The drive shaft of an air compressor leaves its housing through a lip seal. The shaft itself must not wear, so the lip runs on a replaceable part that turns with it.

- Shaft seat 40.01 mm, 56 mm long, from a bearing's inner ring out to where the shaft steps down to 35 mm.
- Lip seal for a 48 mm track, pushed on from the drive end.
- The bearing's rollers pass over this part at assembly and leave 49.5 mm free.
- Up to 3,900 rpm, in oil at up to 110 °C; at a stop the seal holds up to 15 bar.
- No oil may creep between it and the shaft.
- It must come off with a puller while the bearing ring stays on.
- Number needed: 3,000 a year.

At 3,900 rpm a 48 mm track passes the lip at 9.8 m/s, and grit in the oil would soon groove soft steel. The sleeve is 100Cr6, turned with stock, hardened, tempered at 220 °C, and ground in the bore and on the track.

The bore is 39.98 mm, a 0.03 mm shrink fit on the seat. It holds the sleeve without a key and closes the path under it. Heated about 170 K above the shaft it slides on with 0.05 mm to spare, helped by a chamfer at the end that goes on first. With the shaft at 20 °C that is 190 °C, which the temper lies above, so the track stays hard and the bore keeps its size.

At the drive end the outside rises from 45 to 48 mm over 4 mm, which leads the lip on without cutting it. At the bearing end a neck, 44 mm across and 4 wide, gives a puller's claws a hold beside the ring. Its corner is rounded by 0.5 mm. The track stays 0.75 mm under the passing rollers.

The part in build123d (millimetres):

```python
"""Seal sleeve. z runs from its drive end, at 0, to the bearing's inner ring, at 56.
MALE_INLET_X and SLEEVE_END are the places of these two ends along the shaft, and give only the length here."""

from build123d import *

SEAT_FIT = 0.01  # the shaft's seat, ground to k5, stands so far over 40
EDGE = 0.5
LEAD_IN = 1
ON_END = (Align.CENTER, Align.CENTER, Align.MIN)
NU208 = (40, 80, 18, 10, 15)
MALE_INLET_X = -26
SLEEVE_D, SLEEVE_END, SLEEVE_FIT = 48, -82, 0.03  # the inlet bearing's rollers, with 49.5 under them, pass over it
SLEEVE_NECK = (44, 4)  # at its inner end, for a puller's claws: diameter, length
SLEEVE_LEAD = (4, 1.5)  # leads the lip on: length, rise


def turned(*points):
    """The body of a half section, given as (diameter, z)."""
    with BuildPart() as body:
        with BuildSketch(Plane.XZ):
            with BuildLine():
                Polyline(*[(d / 2, z) for d, z in points], close=True)
            make_face()
        revolve(axis=Axis.Z)
    return body.part


def barrel(d, low, high, mode=Mode.ADD, top_d=None):
    """Adds a round step about z to the piece that is being built, or bores one; with top_d it is a cone."""
    with Locations((0, 0, low)):
        if top_d is None:
            Cylinder(d / 2, high - low, align=ON_END, mode=mode)
        else:
            Cone(d / 2, top_d / 2, high - low, align=ON_END, mode=mode)


def bore(d, low, high, top_d=None):
    barrel(d, low, high, Mode.SUBTRACT, top_d)


def recess(root, low, high, outside=200):
    """Turns a groove in the piece that is being built."""
    add(turned((root, low), (outside, low), (outside, high), (root, high)), mode=Mode.SUBTRACT)


def rims(*circles):
    """The round edges about z of the piece that is being built, each given as (diameter, z)."""
    return [edge for edge in edges().filter_by(GeomType.CIRCLE) if any(abs(2 * edge.radius - d) + abs(edge.arc_center - Vector(0, 0, z)) < 1e-4 for d, z in circles)]


inside, length, (lead, rise) = NU208[0] + SEAT_FIT - SLEEVE_FIT, MALE_INLET_X - SLEEVE_END, SLEEVE_LEAD
with BuildPart() as sleeve:
    barrel(SLEEVE_D - 2 * rise, 0, lead, top_d=SLEEVE_D)
    barrel(SLEEVE_D, lead, length)
    recess(SLEEVE_NECK[0], length - SLEEVE_NECK[1], length)
    fillet(rims((SLEEVE_NECK[0], length - SLEEVE_NECK[1])), EDGE)
    bore(inside, 0, length)
    bore(inside, length - LEAD_IN, length, top_d=inside + LEAD_IN)

result = sleeve.part
```
